In a small steering servo that is often stalled against rocks, this wheel receives 16 N at its teeth and hands 76 mN m to a hardened pinion fixed in its centre. The driving pinion has 8 teeth of module 0.3, shifted by +0.6 and without backlash, 6.0 mm away; the ratio is 4:1. The pinion in the centre enters with a stub 1.4 mm long, seven teeth of module 0.4 topped to 3.1 mm across, with hobbed fillets at its 2.28 mm root circle and a 0.1 mm radius under its shoulder. The housing's side walls are 5.17 mm from the axis. The parts run greased, and the yearly need is 100,000.

Four to one gives 32 teeth, and a shift of -0.6 holds the 6.0 mm centres. The wheel is 9.84 mm across and clears the walls by 0.25 mm. Its face is the stub's 1.4 mm, and it gives up 0.025 mm for backlash.

With 16 N on such small flanks I want a hard surface on a tough core, so it is 16MnCr5, turned, broached, hobbed and carbonitrided.

A hard wheel on a hard pinion can't yield where corners touch. The core hole is therefore 2.6 mm, well clear of the root fillets, and a 3.3 mm countersink clears the radius under the shoulder, so the wheel seats flush. What remains of each stub tooth in the hole is about 0.25 mm high. Seven of them at 1.42 mm radius share 54 N, under 30 MPa. The press is 0.01 mm, on the tips alone.

CAD program (CadQuery, mm):

```python
"""Third wheel."""

import cadquery as cq
from math import acos, ceil, cos, pi, radians, sin, tan


class Gear:
    def __init__(self, module, teeth, shift, tip, angle, backlash):
        self.module, self.teeth, self.shift = module, teeth, shift
        self.tip, self.angle, self.backlash = tip, angle, backlash


def stage(module, pinion, wheel, shift, pinion_tip, backlash):
    """A 20 degree pair at the standard centre distance; the wheel gives up the pinion's profile shift and all the backlash."""
    return (Gear(module, pinion, shift, pinion_tip, 20, 0),
            Gear(module, wheel, -shift, module * (wheel + 2 * (1 - shift)), 20, backlash))


PINION_2, WHEEL_3 = stage(0.3, 8, 32, 0.6, 3.27, 0.025)
PINION_3, OUTPUT_WHEEL = stage(0.4, 7, 23, 0.6, 3.94, 0.02)
FACE_3 = 1.4
STUB_PRESS, STUB_LEAD_IN = 0.01, 0.2  # a pinion's topped teeth are this much larger across than the wheel's broached hole
STUB_FLANK_PLAY = 0.02  # only their tips are pressed, so that the bore stays free on its axle; the flanks key the wheel
HARD_CORE_D, HARD_MOUTH_D = 2.6, 3.3


def root_d(gear):
    return gear.module * (gear.teeth - 2.5 + 2 * gear.shift)


def stub_d(pinion):
    """Where a pinion enters its wheel, its teeth are topped to about half their height."""
    return round(pinion.module * (pinion.teeth + 2 * pinion.shift - 0.4), 1)


def core_d(pinion):
    """The drilled hole that a wheel's broach starts from; in brass it is the next stock size over the pinion's root circle."""
    return HARD_CORE_D if pinion == PINION_3 else ceil(20 * root_d(pinion)) / 20


def mouth_d(pinion):
    """The countersink that leads a pinion into its wheel."""
    return HARD_MOUTH_D if pinion == PINION_3 else core_d(pinion) + 2 * STUB_LEAD_IN


def polar(r, angle):
    return (r * cos(angle), r * sin(angle))


def half_tooth(gear, r):
    """Half the angle that a tooth fills at radius r; the flank is radial inside the base circle."""
    angle, pitch_r = radians(gear.angle), gear.module * gear.teeth / 2
    thickness = gear.module * (pi / 2 + 2 * gear.shift * tan(angle)) - gear.backlash
    rolled = acos(min(1, pitch_r * cos(angle) / r))
    return thickness / (2 * pitch_r) + tan(angle) - angle - tan(rolled) + rolled


def tooth_outline(gear):
    """The section of a spur gear, with one tooth on +x."""
    root, tip, pitch = root_d(gear) / 2, gear.tip / 2, 2 * pi / gear.teeth
    base = gear.module * gear.teeth / 2 * cos(radians(gear.angle))
    foot = base if base > root + 0.02 else root
    radii = (foot, foot + 0.45 * (tip - foot), tip)
    outline = cq.Workplane("XY").moveTo(*polar(root, -half_tooth(gear, root)))
    for k in range(gear.teeth):
        rising = [polar(r, k * pitch - half_tooth(gear, r)) for r in radii]
        falling = [polar(r, k * pitch + half_tooth(gear, r)) for r in radii]
        after = polar(root, k * pitch + half_tooth(gear, root))
        following = polar(root, (k + 1) * pitch - half_tooth(gear, root))
        if foot > root:
            outline = outline.lineTo(*rising[0])
        outline = (
            outline.threePointArc(rising[1], rising[2])
            .threePointArc(polar(tip, k * pitch), falling[2])
            .threePointArc(falling[1], falling[0])
        )
        if foot > root:
            outline = outline.lineTo(*after)
        outline = outline.threePointArc(polar(root, (k + 0.5) * pitch), following)
    return outline.close()


def stub_socket(pinion):
    """The corners of the broached hole that takes a pinion's topped teeth."""
    low, high = core_d(pinion) / 2, (stub_d(pinion) - STUB_PRESS) / 2
    side = [(r, half_tooth(pinion, r) + STUB_FLANK_PLAY / 2 / r) for r in (low, (low + high) / 2, high)]
    tooth = [(r, -a) for r, a in side] + [(high, side[2][1] * k / 2) for k in (-1, 0, 1)] + side[::-1] + [(low, pi / pinion.teeth)]
    return [polar(r, a + 2 * pi * k / pinion.teeth) for k in range(pinion.teeth) for r, a in tooth]


gear = WHEEL_3
face = FACE_3
pinion = PINION_3

mouth = mouth_d(pinion) / 2
socket = cq.Workplane("XY").polyline(stub_socket(pinion)).close().extrude(face)
countersink = (
    cq.Workplane("XZ")
    .polyline([(0, face - mouth), (mouth, face), (0, face)])
    .close()
    .revolve(360, (0, 0, 0), (0, 1, 0))
)

result = tooth_outline(gear).extrude(face).cut(socket).cut(countersink)
```
